- Braces two handle tubes of a hand frame, so that they do not spread or close when pushed. Datum: midpoint between the handles.
- Handles: steel tube, 25 mm across with a 2 mm wall. Where they are braced, their axes stand 450 mm apart, and each leans 10 degrees inward toward its grip.
- The frame's main bar, 25 mm across, runs parallel to the brace. Its axis is 20 mm to one side and 25 mm below.
- Joints are welded all round.
- Load: 90 N of hand force on a handle.
- Indoors, painted; 60 frames a year with one brace each.

I use the same 25 x 2 mm steel tube as the handles. It is stiff for its weight, and equal diameters let each end wrap a third of the handle, which gives a long weld for a small load. The main bar's axis is 32 mm away, so 7 mm stays free between the tubes for paint.

Each end is coped with a 25 mm cutter, tilted by 10 degrees to match the handle's lean. The two copes tilt opposite ways, so they are cut in a jig that keeps them in one plane.

The blank is sawn to 437.5 mm. A full cope would run out to the handles' axes at 450 mm and end in feather edges. The shorter blank stops 6 mm before each axis, so the tips stay thick enough to weld without burning away.

The model, in build123d:

```python
"""Spare tie. Both ends are coped to the handles. z runs along it, x points down, and y away from the grips."""

import math
from build123d import *

BAR_D = 25
BAR_WALL = 2
SPARE_SPAN = 450
SPARE_SPLAY = 10


def sin(degrees):
    return math.sin(math.radians(degrees))


def cos(degrees):
    return math.cos(math.radians(degrees))


def tan(degrees):
    return math.tan(math.radians(degrees))


def toward(point, way):
    """A place at point whose z runs along way."""
    return Plane(origin=point, z_dir=way).location


def outline(*points):
    """A face through corners (x, y), or (x, y, radius) where one is rounded."""
    face = Face(Wire.make_polygon([p[:2] for p in points]))
    for x, y, radius in (p for p in points if len(p) == 3):
        face = face.fillet_2d(radius, [face.vertices().sort_by_distance((x, y, 0))[0]])
    return face if face.normal_at().Z > 0 else -face


def half_section(*points):
    """The face to revolve about z, through corners (radius, z)."""
    return Plane.XZ * outline(*points)


def sleeve(bore, outside, length, inner=0.0, outer=0.0):
    """The half section of a ring on z = 0, with chamfers in its bore and on its rim."""
    r, big = bore / 2, outside / 2
    points = [(r, inner), (r + inner, 0), (big - outer, 0), (big, outer), (big, length - outer), (big - outer, length), (r + inner, length), (r, length - inner)]
    return half_section(*dict.fromkeys(points))


def drill(places, diameter, depth, point=False):
    """Holes that go in against each place's z; a blind one ends in the drill's point."""
    tip = depth + diameter / 2 * tan(31) * point
    with Locations(*places):
        add(Solid.revolve(half_section((0, 0), (diameter / 2, 0), (diameter / 2, -depth), (0, -tip)), 360, Axis.Z), mode=Mode.SUBTRACT)


def copes():
    return [toward((0, 0, s * SPARE_SPAN / 2), (0, cos(SPARE_SPLAY), s * sin(SPARE_SPLAY))) * Pos(0, 0, BAR_D) for s in (1, -1)]


with BuildPart() as tie:
    revolve(Pos(0, 0, BAR_D / 4 - SPARE_SPAN / 2) * sleeve(BAR_D - 2 * BAR_WALL, BAR_D, SPARE_SPAN - BAR_D / 2))
    drill(copes(), BAR_D, 2 * BAR_D)

result = tie.part
```
